- Transmits push and pull between two parallel pivots in a robot arm's parallelogram linkage.
- Pivot distance: 200 mm, which must equal that of the arm beside it.
- Each end turns on a flanged ball bearing, 6 x 13 x 5 mm, with a flange 15 x 1.1 mm. Both flanges face the same way.
- At one end the neighbouring link lies 1.5 mm from the bearing's plain face, at the other 1.5 mm from its flange.
- Working pull is 121 N. At the motor's full holding torque it can reach 310 N, in either direction.
- Swings with the arm indoors, no lubrication.
- Two per robot, 800 a year.

Push is the critical case, because a thin bar can buckle. A section of 7 x 4 mm has a least second moment of 7 × 4³ / 12 = 37 mm⁴. Over 200 mm between pins, aluminium buckles at about 635 N, twice the worst push.

The 4 mm thickness also suits the bearing. Behind its flange 3.9 mm of ring remains, so the ring is fully supported and the rod hardly stands past its plain face. The heads are 18 mm across, leaving 2.5 mm round each seat. At 121 N that wall sees 121 / (2 × 2.5 × 4) = 6 MPa.

I laser cut the outline from 6061-T6 sheet and bore both 12.99 mm seats from the same face in one setting. That holds the 200 mm distance and puts both flanges on one side. Fillets of 8 mm blend the bar into the heads.

The part in CadQuery (millimetres):

```python
"""Upper rod."""

import cadquery as cq

lead_in = 0.3
tight = 0.01  # a bearing's interference in its seat, N7
upper_length = 200
link_t = 4
pivot_od = 13
rod_w = 7
rod_head_r = 9
pivot_seat = pivot_od - tight

length = upper_length
pivots = [(0, 0), (length, 0)]

bar = (
    cq.Workplane("XY")
    .pushPoints(pivots)
    .circle(rod_head_r)
    .extrude(link_t)
    .union(
        cq.Workplane("XY", origin=(length / 2, 0, 0))
        .rect(length, rod_w)
        .extrude(link_t)
    )
)
bar = (
    bar.edges("|Z")
    .filter(lambda e: abs(abs(e.Center().y) - rod_w / 2) < 0.01)
    .fillet(8)
)
bar = (
    bar.faces(">Z")
    .workplane(origin=(0, 0, link_t))
    .pushPoints(pivots)
    .cskHole(pivot_seat, pivot_seat + 2 * lead_in, 90)
)

result = bar
```
